At the top of a measuring machine's tower, two upright masts need tying together, and the rod of an air cylinder that balances the ram has to hang from something. One part should do both; 150 a year.

Datum: the ram's axis at the masts' top ends, y toward the rear. Each mast offers two M5 threads at x ±75, y 90 and 110, and its front edge is at y 80. The rod hangs at 0,0 and ends in an M6 thread 10 long. It pulls down with 60 N, or 115 N if the regulator is opened fully. A light cap sits on top, held by two M4 screws at x ±40, y 45.

The tower's cover leaves 81 mm either side of the axis and about 90 mm ahead of it. The rod's end should sink by less than 0.2 mm.

The rod hangs 90 mm ahead of the nearest mast screws, so this is a short cantilever. A flat 10 mm plate of 6061-T6 does it, milled to outline.

It is 161 wide at the masts, which ties their tops together and leaves 0.5 mm to the cover at each side. Forward it narrows to a 40 mm nose that ends 20 mm past the rod, because the bending moment fades there.

At the masts 115 N x 90 mm / 2,683 mm³ gives 4 MPa. Taking the 67 mm width at the rod for the whole overhang, the end sinks 115 x 80³ / (3 x 69,000 x 5,583) = 0.05 mm. The plate is held only at its two sides, which may double that.

Ten millimetres also gives the rod's M6 thread its full length, so it screws straight in. The cap's M4 screws have tapped holes in the same plate.

CAD program (build123d, mm):

```python
"""Tower plate."""

from itertools import product as every
from build123d import *

PX, PY, PZ = Vector(1, 0, 0), Vector(0, 1, 0), Vector(0, 0, 1)
CUT = Mode.SUBTRACT


def grid(xs, ys, zs):
    """All points with these coordinates; each is one number or several."""
    return [Vector(*p) for p in every(*(v if isinstance(v, (tuple, list)) else (v,) for v in (xs, ys, zs)))]


def both(size, middle=0):
    return (middle - size, middle + size)


def frame(origin, z=PZ, x=None):
    return Location(Plane(Vector(origin), x or (PY if abs(z.X) > 0.9 else PX), z))


CLEAR = {3: 3.4, 4: 4.5, 5: 5.5, 6: 6.6, 8: 9, 10: 11}
WALL_OUT = 34
PLATE_T = 10
RAM_HALF = 35
BODY_OUT = RAM_HALF + WALL_OUT
MAST_X = (BODY_OUT, 81)
MAST_Y = (80, 120)
MAST_Z = (194, 1047)
MAST_TOP_BOLTS = grid(75, (90, 110), MAST_Z[1])
CYLINDER_ROD = 6
TOWER_CAP_SCREWS = grid(both(40), 45, MAST_Z[1] + PLATE_T)


def outline(corners):
    """A face through corners (u, v) or (u, v, radius)."""
    with BuildSketch() as sketch:
        Polygon(*[c[:2] for c in corners], align=None)
        for u, v, *radius in corners:
            if radius and radius[0]:
                fillet(sketch.vertices().sort_by_distance((u, v, 0))[0], radius[0])
    return sketch.sketch


SKETCH_PLANES = {"X": (Plane.YZ, PX), "Y": (Plane.XZ, PY), "Z": (Plane.XY, PZ)}


def prism(axis, sketch, span, mode=Mode.ADD):
    """Extrudes a sketch along X (drawn in y, z), Y (x, z) or Z (x, y) between two coordinates."""
    plane, way = SKETCH_PLANES[axis]
    extrude(Pos(way * min(span)) * (plane * sketch), abs(span[1] - span[0]), way, mode=mode)


def boss(points, way, d, length, mode=Mode.ADD):
    with Locations(*[frame(p, way) for p in points]):
        Cylinder(d / 2, length, align=(Align.CENTER, Align.CENTER, Align.MIN), mode=mode)


def drill(points, way, d, depth):
    """Holes from these points; threads are drawn at their major diameter."""
    boss(points, way, d, depth, CUT)


w = MAST_X[1] - 0.5
with BuildPart() as plate:
    prism("Z", outline([(-w, MAST_Y[1], 3), (-w, MAST_Y[0] - 10, 10), (-20, -20, 15), (20, -20, 15), (w, MAST_Y[0] - 10, 10), (w, MAST_Y[1], 3)]), (0, PLATE_T))
    drill([(p.X * side, p.Y, 0) for p in MAST_TOP_BOLTS for side in (-1, 1)], PZ, CLEAR[5], PLATE_T)
    drill([(0, 0, 0)], PZ, CYLINDER_ROD, PLATE_T)
    drill([(p.X, p.Y, 0) for p in TOWER_CAP_SCREWS], PZ, 4, PLATE_T)

result = plate.part
```
